This part closes the top of a plug-in relay and carries its lock door and label. 2,000,000 a year, flame class V-0.

Datum: centre of the cover's top face; x left, y back.

- Cover: clear polycarbonate, 21 x 27 mm. Panes 0.6 mm high at x 2.7 to 9.1, y −9.6 to −6.5, and x 4.7 to 9.0, y 6.4 to 10.7. Blind holes, 1.04 mm wide and 1.3 deep, at (−9.7, −12.5), (0.9, −12.7), (8.2, −12.7), (−0.1, −9.3), (±9.7, 1), (±9.7, 11.8).
- Door: 7.2 mm wide, 1.2 mm thick above its pivot at x −5.2, y −10.3, 1.8 mm up. It ends 9.3 mm behind the pivot; half-round bumps on both edges, 0.8 mm wide and 0.4 mm proud, sit 3.3 mm behind it. Cams reach 2.1 mm ahead of the pivot and 1 mm below it; at 90° they hold the button 1.1 mm in. Pins 1.4 mm thick, 8.6 mm over their ends; posts on the cover support them from below. It opens 90° and lifts the pivot with 8 N.
- Door's hook: 1.6 mm wide, x −3, y −3.5, with a 0.35 mm barb facing back, its tip 0.45 mm up; it must snap shut.
- Button: tab 2.5 mm wide, y −12.1 to −8.6, 5 mm high, 1.6 mm stroke. Its head, 6.6 mm wide and as deep as the tab, stands up to 1.3 mm above the cover.
- Label: 11.6 x 4.3 x 0.8 mm at (−3.3, 8.55), two 1.55 mm pegs 7 mm apart, with crush ribs 1.7 mm across; removable by fingernail.

The cover is polycarbonate, so the cap is too: like plastics weld well. Eight 1.1 mm studs enter the 1.04 mm holes, and ultrasound melts the 0.06 mm of excess. No screws or clips are needed.

The cap is 3 mm high, level with the shut door. The button's tab then stands 2 mm proud, and 0.4 mm still shows at full stroke.

The door comes in upright from below; two side slots 3.3 mm behind the pivot let the bumps on its edges through. Its pins then slide forward underneath and rise into pockets. These are closed above by 0.5 mm of plastic, which takes the 8 N lift. While the pins slide, their centre is no higher than the cap's underside, so the bumps reach down to 3.3 − 0.4 = 2.9 mm and must be pressed 0.1 mm past the cap's top edge. This keeps the door in until the cap is welded. The opening's front edge stops the door at 90°.

A bar, 1.2 mm wide and fixed at one end, latches the hook with 0.25 mm of overlap. The barb's tip lies 7.15 mm behind the pivot and 1.35 mm below it, so it swings on an arc of 7.28 mm and pushes the bar, 6.9 mm behind the pivot, back by 0.38 mm, less the 0.05 mm that the pins can shift forward in their pockets: 0.33 mm. The hook bears on the bar with its near edge, 5.1 mm from the bar's root, so the strain is 1.5 × 1.2 × 0.33 / 5.1² = 2.3%, just within the 2.4% or so that polycarbonate takes repeatedly. A 0.7 mm gap behind lets it bend.

The label lies in a recess with a nail notch at one end. Coring from below leaves 1.5 mm under the label and 1.2 mm at the left, which keeps these areas from sinking.

The part in CadQuery (millimetres):

```python
"""Cap, outer face down: z runs toward the cover, whose top face is at z = 5; x and y are the brief's."""

import cadquery as cq

WIDTH = 21
DEPTH = 27
CORNER = 0.8
PLAY = 0.1
CAP_Z = 2
ROOF_Z = 5
SIDES = (-1, 1)
DOOR_Y, DOOR_T, DOOR_W, DOOR_L, BUMP_Y = -10.3, 1.2, 7.2, 9.3, 3.3
DOOR_Z = CAP_Z + DOOR_T
DOOR_PIN = 1.4
DOOR_PIN_L = 0.7
NOSE, HEEL, CAM_R = 2.1, 1, 0.4  # the door's cams; at 90 degrees they hold the button in by 1.1
HOOK_FACE = 6.8
LATCH_Y, LATCH_Z, LATCH_END = (DOOR_Y + HOOK_FACE + PLAY, DOOR_Y + HOOK_FACE + PLAY + 1.2), (DOOR_Z, DOOR_Z + 1.1), 3.1
BUTTON_X = -5.2
TONGUE_Y = (-12.1, -11.5)
TAB_W = 2.5
STEP_X, STEP_Y, STEP_Z = 1.1, -3, 3.5
FLAG_WINDOW = (2.6, 9.2), (-9.7, -6.4)
LED_WINDOW = (4.6, 9.1), (6.3, 10.8)
LABEL_X, LABEL_Y, LABEL_W, LABEL_L, LABEL_T, LABEL_PEGS, LABEL_PEG = -3.3, 8.55, 11.6, 4.3, 0.8, 7, 1.5
PEGS = [(-9.7, -12.5), (0.9, -12.7), (8.2, -12.7), (-0.1, -9.3), *[(s * 9.7, y) for s in SIDES for y in (1, 11.8)]]
PEG_D, PEG_L = 1.1, 1.2  # studs that are welded into blind holes by ultrasound; 0.06 stouter to fill


def about(middle, size):
    return middle - size / 2, middle + size / 2


def slab(xs, ys, zs, r=0):
    """A rectangle with corners r, extruded from the first height to the second."""
    block = cq.Workplane("XY", origin=(xs[0], ys[0], zs[0])).box(
        xs[1] - xs[0], ys[1] - ys[0], zs[1] - zs[0], centered=False
    )
    return block.edges("|Z").fillet(r) if r else block


door, top, through = about(BUTTON_X, DOOR_W + 2 * PLAY), (CAP_Z, DOOR_Z), (CAP_Z, ROOF_Z)
pins = about(BUTTON_X, DOOR_W + 2 * (DOOR_PIN_L + PLAY))

cap = slab(about(0, WIDTH), about(0, DEPTH), through, CORNER).faces("<Z").edges().fillet(0.3)
step = (
    cq.Workplane("XZ", origin=(0, STEP_Y, 0))
    .polyline([(STEP_X - 1, CAP_Z), (STEP_X, CAP_Z + 0.6), (STEP_X, STEP_Z), (WIDTH, STEP_Z), (WIDTH, CAP_Z)])
    .close()
    .extrude(DEPTH)
)
cap = cap.cut(step)
for window in (FLAG_WINDOW, LED_WINDOW):
    cap = cap.cut(slab(*window, through, 0.3))
cap = (
    cap.cut(slab(FLAG_WINDOW[0], (-12.6, -11.3), (STEP_Z, STEP_Z + 0.4)))
    .cut(slab(about(LABEL_X, LABEL_W + 2 * PLAY), about(LABEL_Y, LABEL_L + 2 * PLAY), (CAP_Z, CAP_Z + LABEL_T)))
    .cut(slab(about(LABEL_X + LABEL_W / 2 + PLAY, 2), about(LABEL_Y, LABEL_L + 2 * PLAY), (CAP_Z, CAP_Z + LABEL_T + 0.5)))  # nail notch
)
label_floor = cq.Plane((LABEL_X, LABEL_Y, CAP_Z + LABEL_T), (1, 0, 0), (0, 0, -1))
cap = (
    cap.copyWorkplane(cq.Workplane(label_floor))
    .pushPoints([(x, 0) for x in about(0, LABEL_PEGS)])
    .cskHole(LABEL_PEG, LABEL_PEG + 0.4, 60, depth=ROOF_Z - CAP_Z)
)

# nail recess
recess_y = DOOR_Y + DOOR_L + PLAY
recess = (
    cq.Workplane("XY", origin=(BUTTON_X, recess_y, CAP_Z))
    .ellipse(DOOR_W / 2, 2.3)
    .extrude(DOOR_T)
    .union(slab(door, about(recess_y, 0.4), top))
)

cap = (
    cap.cut(slab(door, (DOOR_Y, DOOR_Y + DOOR_L), top))
    .cut(recess)
    .cut(slab(door, (DOOR_Y - DOOR_T, LATCH_Y[1] + 0.7), through))  # its front edge stops the open door
    .union(slab((door[0], BUTTON_X + LATCH_END), LATCH_Y, LATCH_Z))  # springy latch that keeps the door shut
    .cut(slab(door, (DOOR_Y - NOSE - PLAY, DOOR_Y), (DOOR_Z + HEEL - 2 * CAM_R - PLAY, ROOF_Z)))
    .cut(slab(about(BUTTON_X, TAB_W + 0.3), (TONGUE_Y[0] - 0.15, DOOR_Y), through))
    .cut(slab(about(BUTTON_X, DOOR_W + 1.4), about(DOOR_Y + BUMP_Y, 1.6), through))
    .cut(slab(pins, about(DOOR_Y, DOOR_PIN + PLAY), (DOOR_Z - DOOR_PIN / 2, ROOF_Z)))  # pivot seats
    .cut(slab(pins, (DOOR_Y, DOOR_Y + BUMP_Y + 1.5), (LATCH_Z[1], ROOF_Z)))  # the pins' way in
    .cut(slab(door, (LATCH_Y[1], 0), (LATCH_Z[1], ROOF_Z)))  # coring
    .cut(slab((door[0], STEP_X + 1.5), (0, LABEL_Y + 1.8), (LATCH_Z[1], ROOF_Z)))
    .cut(slab((0, WIDTH / 2 - 1.4), (STEP_Y + 1.2, LED_WINDOW[1][0] - 1.2), (CAP_Z + 1.2, ROOF_Z), 0.5))
)
pegs = cq.Workplane("XY", origin=(0, 0, ROOF_Z)).pushPoints(PEGS).circle(PEG_D / 2).extrude(PEG_L)
cap = cap.union(pegs).faces(">Z").edges().chamfer(0.15)

result = cap
```
